A thruster hangs under the deck of an underwater vehicle, and this bracket holds it. We need 120 a year for the starboard side.

Take the thruster's axis as datum, y up, x to starboard. The housing is a plain anodised cylinder of 52 mm, and the bracket sits on a free length of 25 mm. The deck's flat underside is at y 97.5. Three M5 screws come down through it at x −14, 0 and 14, in one line across the axis.

Thrust is 53 N along the axis, both ways. A separate knee stands behind the bracket, on the propeller's side. It touches the bracket from y 54 up and brings one M5 screw at x 0, y 62.

The thruster must come out for service and go back at any angle about its axis. A key reaches in from starboard or from below. It works in sea water for years, and the housing's coating must stay whole.

The bracket has to grip a coated cylinder firmly without scratching it. HDPE does that and needs no protection. It is routed from 15 mm plate, with its threads drilled in a jig.

A ring of 76 mm outside leaves 12 mm round a bore of 51.92, slightly under the housing. A 4 mm slit parts the ring beside the post. An M4 screw at y 45 passes the ear on the starboard side and draws on a thread through the 22 mm post, so the key has free access.

HDPE creeps, so the grip fades. An M6 thread at the bottom of the ring takes a nylon-tipped set screw that keeps the housing from slipping.

The post widens to a 42 mm foot for the three deck screws. The knee's thread enters the face on the propeller's side and stops inside the plate. Bending there is 53 x 62 = 3,290 N mm on 637 mm³, or 5.2 MPa, low enough for HDPE in bursts.

The model, in FreeCAD:

```python
"""Starboard thruster clamp."""

import math
import FreeCAD as App
import Part
from FreeCAD import Vector

PITCH = {2: 0.4, 3: 0.5, 4: 0.7, 5: 0.8, 6: 1, 10: 1.5}  # metric coarse
CLEAR = {2: 2.4, 3: 3.4, 4: 4.5, 5: 5.5, 6: 6.6, 10: 11}  # clearance holes
T = 15  # HDPE plate
DECK_Z = 262.5
PLATE_EDGE = 2
THRUST_Z = 165
BODY_D = 52
GRIP = 0.08  # a clamp's bore is so much under what it holds
BORE = BODY_D - GRIP
RING = 76
REACH = DECK_Z - THRUST_Z
POST = 22
SLIT = 4
EAR = 12
EAR_TOP = 56
PINCH = 45
FOOT = 42
FOOT_H = 18
FOOT_SCREWS = (-14, 0, 14)
ROOT_R = 6
KNEE_AT = 62


def tap_drill(d, depth):
    """Diameter and depth of the drilled hole under a thread."""
    pitch = PITCH[d]
    return round((d - pitch) * 20) / 20, depth + 2 * pitch


def tapped(at, along, d, depth, through=False):
    """Thread at its major diameter; a blind one ends in its tap drill's point."""
    if through:
        return Part.makeCylinder(d / 2, depth + 1.3, at - along * 0.3, along)
    drill_d, drill_depth = tap_drill(d, depth)
    thread = Part.makeCylinder(d / 2, depth + 0.3, at - along * 0.3, along)
    drill = Part.makeCylinder(drill_d / 2, drill_depth - depth, at + along * depth, along)
    point = Part.makeCone(drill_d / 2, 0, 0.3 * drill_d, at + along * drill_depth, along)
    return thread.fuse(drill).fuse(point)


def drilled(at, along, d, depth):
    return Part.makeCylinder(d / 2, depth + 0.6, at - along * 0.3, along)


def rounded(start, corners, end):
    """Edges from start to end through square corners (x, y, radius)."""
    points = [start] + [Vector(x, y, 0) for x, y, r in corners] + [end]
    edges = []
    last = start
    for i, (x, y, r) in enumerate(corners, 1):
        corner = points[i]
        back = (points[i - 1] - corner).normalize()
        ahead = (points[i + 1] - corner).normalize()
        p1 = corner + back * r
        p2 = corner + ahead * r
        mid = corner + (back + ahead) * (r * (1 - math.sqrt(0.5)))
        edges.append(Part.LineSegment(last, p1).toShape())
        edges.append(Part.Arc(p1, mid, p2).toShape())
        last = p2
    edges.append(Part.LineSegment(last, end).toShape())
    return edges


def root(x, side):
    """Fillet between the ring and an upright at x: its ends on the upright and the ring, and its middle."""
    cx = x + side * ROOT_R
    centre = Vector(cx, math.sqrt((RING / 2 + ROOT_R) ** 2 - cx ** 2), 0)
    on_post = Vector(x, centre.y, 0)
    on_ring = centre * (RING / 2 / (RING / 2 + ROOT_R))
    mid = centre + ((on_post - centre) + (on_ring - centre)).normalize() * ROOT_R
    return on_post, mid, on_ring


def clamp_face():
    """Ring, post and ear, before the slit parts the last two."""
    half, ear = POST / 2, POST / 2 + SLIT + EAR
    low = REACH - FOOT_H
    end = [(half, low, 6), (FOOT / 2, low, 3), (FOOT / 2, REACH, 3)]
    corners = [(ear, EAR_TOP, 3), (half, EAR_TOP, SLIT)] + end + [(-x, y, r) for x, y, r in end[::-1]]
    right_post, right_mid, right_ring = root(ear, 1)
    left_post, left_mid, left_ring = root(-half, -1)
    edges = rounded(right_post, corners, left_post)
    edges.append(Part.Arc(left_post, left_mid, left_ring).toShape())
    edges.append(Part.Arc(left_ring, Vector(0, -RING / 2, 0), right_ring).toShape())
    edges.append(Part.Arc(right_ring, right_mid, right_post).toShape())
    return Part.Face(Part.Wire(edges))


def clamp_blank():
    plate = clamp_face().extrude(Vector(0, 0, T))
    plate = plate.cut(Part.makeCylinder(BORE / 2, T + 2, Vector(0, 0, -1)))
    # The edges of the plate's two faces
    rim_edges = [e for e in plate.Edges if e.BoundBox.ZLength < 1]
    plate = plate.makeFillet(PLATE_EDGE, rim_edges)
    return plate.cut(Part.makeBox(SLIT, EAR_TOP + SLIT, T, Vector(POST / 2, 0, 0)))


def make_thruster_clamp():
    plate = clamp_blank()
    half = POST / 2
    # The pinch screw passes the ear and draws on a thread in the post
    holes = [
        tapped(Vector(-half, PINCH, T / 2), Vector(1, 0, 0), 4, POST, True),
        drilled(Vector(half + SLIT + EAR, PINCH, T / 2), Vector(-1, 0, 0), CLEAR[4], EAR),
    ]
    holes += [tapped(Vector(x, REACH, T / 2), Vector(0, -1, 0), 5, 13) for x in FOOT_SCREWS]
    # a set screw holds the thruster when the plastic has crept
    holes.append(tapped(Vector(0, -RING / 2, T / 2), Vector(0, 1, 0), 6, (RING - BODY_D) / 2, True))
    holes.append(tapped(Vector(0, KNEE_AT, T), Vector(0, 0, -1), 5, 11.2))
    for hole in holes:
        plate = plate.cut(hole)
    return plate.removeSplitter()


result = make_thruster_clamp()
Part.show(result)
```
